Between the live copper bar of a thyristor module and its earthed base an insulator must pass 455 W under each of two 30 mm chips, at x = ±18 mm from the module's centre; chip to base may take 55 K, each chip is clamped with 9 kN, and the test is 2500 V AC for a minute. The bar's underside covers a 55 x 38 mm rectangle and two 32 mm discs on the chips' axes, cut back to 6.5 mm radius round six 7.4 mm pins at (0, ±18) and (±27.5, ±18), and toward −x it runs on 19 mm wide until it curves upward at x = −33.4. The base meets the plate on a bed 1 mm high, 64.6 x 45.6 mm with a 34 mm disc on each chip's axis, blended in at 8.5 mm radius. Gel surrounds the edges, where the surface path must be 3.5 mm; beyond x = ±32.5 the housing narrows inside from 46 to 20 mm, with 7 mm corner radii (5 mm at +x) (20,000 a year).

The temperature budget picks the ceramic. Through 1 mm under one chip's 707 mm², aluminium nitride costs 455 × 0.001 / (170 × 0.000707) = 4 K. Alumina would cost about 27 K, half the budget. The test peak of 3.5 kV across 1 mm is well within what the nitride stands.

The plate is tape-cast, fired, and lapped on both faces, since a high spot under 9 kN could crack it.

Its outline follows the bar's pad, 2.5 mm further out. With the 1 mm edge that makes the 3.5 mm surface path. Round the pins this leaves open scallops of 4 mm radius, 0.3 mm clear of them, so the pins locate the plate and it needs no holes.

At −x an apron runs on under the bar's bend to x = −37.5. Without it only 0.4 mm of ceramic would stand out past the corners where the bar lifts off. The apron tapers to clear the housing. That leaves only 2.0 mm beside those corners, and 3.0 mm of path to the plate's lower edge. But the base's bed ends at x = −32.3 there, so the path must run on slantwise to reach it. The shortest starts from the bar's side at x = −32.8: 2.3 + 1 mm across the edge and 1.7 mm along it, so √(3.3² + 1.7²) = 3.7 mm.

The model, in build123d:

```python
"""Isolating plate. stock: what is left on both faces for lapping."""

from build123d import *

PLAY = 0.2
STACK_PITCH = 36
STACKS = (-STACK_PITCH / 2, STACK_PITCH / 2)
CERAMIC_T, CERAMIC_RIM = 1, 2.5  # the rim stands out past the bar's pad: with the plate's edge, 3.5 of creepage
APRON_X, APRON_L, APRON_W, APRON_ANGLE = -31, 6.5, 26, 63  # the ceramic runs on under the bar's bend
SCREW_X = 27.5
SCREW_Y = 18
SCREWS = [(i * SCREW_X, j * SCREW_Y) for j in (-1, 1) for i in (j, 0, -j)]
SCALLOP_D = 13
BAR_R = 2
PAD_D = 32
PAD_W = 38


def pad_outline():
    """The bar's pad under both chips, scalloped round the six pins."""
    with BuildSketch() as outline:
        Rectangle(2 * SCREW_X, PAD_W)
        with Locations(*[(x, 0) for x in STACKS]):
            Circle(PAD_D / 2)
        with Locations(*SCREWS):
            Circle(SCALLOP_D / 2, mode=Mode.SUBTRACT)
        fillet([v for v in outline.vertices() if abs(v.Y) > 1 and abs(abs(v.Y) - SCREW_Y) > PLAY], BAR_R)
    return outline.sketch


stock = 0

with BuildPart() as part:
    with BuildSketch(Plane.XY.offset(-stock)):
        add(pad_outline())
        offset(amount=CERAMIC_RIM)
        with Locations((APRON_X, 0)):
            Trapezoid(APRON_W, APRON_L, APRON_ANGLE, rotation=90, align=(Align.CENTER, Align.MIN))
    extrude(amount=CERAMIC_T + 2 * stock)

result = part.part
```
